- Supports the outer end of a safety plunger on a rotating spring case. If the spring breaks, the plunger moves out and strikes a fixed pin; the bracket passes the blow to the case.
- Datum: the case's axis; the plunger is radial, at the top, y 20 (mm).
- Case: round wall of 0.91 mm steel, outer radius 65.9.
- Plunger screw: M12 × 0.75, from radius 71.7 to 76.8, guides the plunger. Below it, the plunger's Ø9 collar moves between radius 65.9 and 71.7.
- Room: the fixed pins end at radius 78.5, and the bracket passes under them at every turn.
- Load: an estimated 3.3 kN on the plunger along the direction of rotation, at radius 80, where it strikes the pin. The plunger's foot bears in the case's wall at radius 65.5, so the screw, whose narrow top guides it at 76.1, takes 3.3 × 14.5 / 10.6 = 4.5 kN. The blow comes once, after which the spring and its case are renewed.
- Indoors, dust and oil mist. 8,000 a year.

A sideways blow would peel a plain upright bracket off a thin wall. This one is a low arch whose legs slope at 34° and run into the case at a tangent. Each leg then pulls or pushes along the wall with about 4.5 / (2 cos 34°) = 2.7 kN. The feet are curved to the case, and two 5 mm spot welds in each take this in shear: 2,700 / 39 = 69 MPa.

The knees also bend, to an estimated 395 MPa, still to be tested. That is 11% over the 355 MPa at which S355 yields, so they may stay a little bent. They should not fold: a flat strip does so only at 1.5 times the moment that first makes it yield, which is 1.5 × 355 = 530 MPa on the same reckoning. That will do for a single blow, as the bracket is renewed with the case. I therefore use S355, 2.66 mm thick and 26 mm wide; soft drawing steel could fold.

The arch reaches a radius of 77.1 mm and passes the pins with 1.4 mm to spare. Its thickness gives 2.66 / 0.75 = 3.5 turns of thread for the screw.

A progressive die forms it. The hole nearly fills the 13.6 mm flat between the knees, so it is drilled and tapped after bending, which would otherwise distort it.

CAD program (build123d, mm):

```python
"""Plunger bracket.

The origin is the middle of the arch's outer face, on the plunger's axis and 76.7 mm
from the case's axis. z points outward; y runs along the case's axis.
"""

from math import cos, radians, sin, tan
from build123d import *

CUP_R = 65
CUP_T = 0.91
BRACKET_T, BRACKET_W, BRACKET_FLAT, BRACKET_KNEE, BRACKET_SLOPE, BRACKET_FOOT = 2.66, 26, 6.8, 5.4, 34, 15
FOOT_R = CUP_R + CUP_T + BRACKET_T / 2
BRACKET_LEG = (FOOT_R - BRACKET_KNEE) * tan(radians(BRACKET_SLOPE)) - BRACKET_FLAT / cos(radians(BRACKET_SLOPE))
BRACKET_HALF = [BRACKET_FLAT, (BRACKET_SLOPE, BRACKET_KNEE), BRACKET_LEG, (BRACKET_FOOT, FOOT_R), 3]  # tangent legs load the welds of the curved feet mainly in shear
GLAND_D = 12


def polar(r, angle):
    return r * cos(radians(angle)), r * sin(radians(angle))


def strip(start, heading, path, thickness):
    """The edge of a bent strip. The path of its middle lists straights and (angle to the left, radius)."""
    with BuildSketch() as sketch:
        with BuildLine():
            ends = []
            for side in (thickness / 2, -thickness / 2):
                first = point = Vector(start) + polar(side, heading + 90)
                way = heading
                for move in path:
                    if isinstance(move, tuple):
                        angle, radius = move
                        point = JernArc(point, polar(1, way), radius - side * angle / abs(angle), angle) @ 1
                        way += angle
                    else:
                        point = PolarLine(point, move, way) @ 1
                ends.append((first, point))
            for pair in zip(*ends):
                Line(*pair)
        make_face()
    return sketch.sketch


with BuildPart() as bracket:
    with BuildSketch(Plane.XZ):
        add(strip((0, -BRACKET_T / 2), 180, BRACKET_HALF, BRACKET_T))
    extrude(amount=BRACKET_W / 2, both=True)
    mirror(about=Plane.YZ)
    Hole(GLAND_D / 2)

result = bracket.part
```
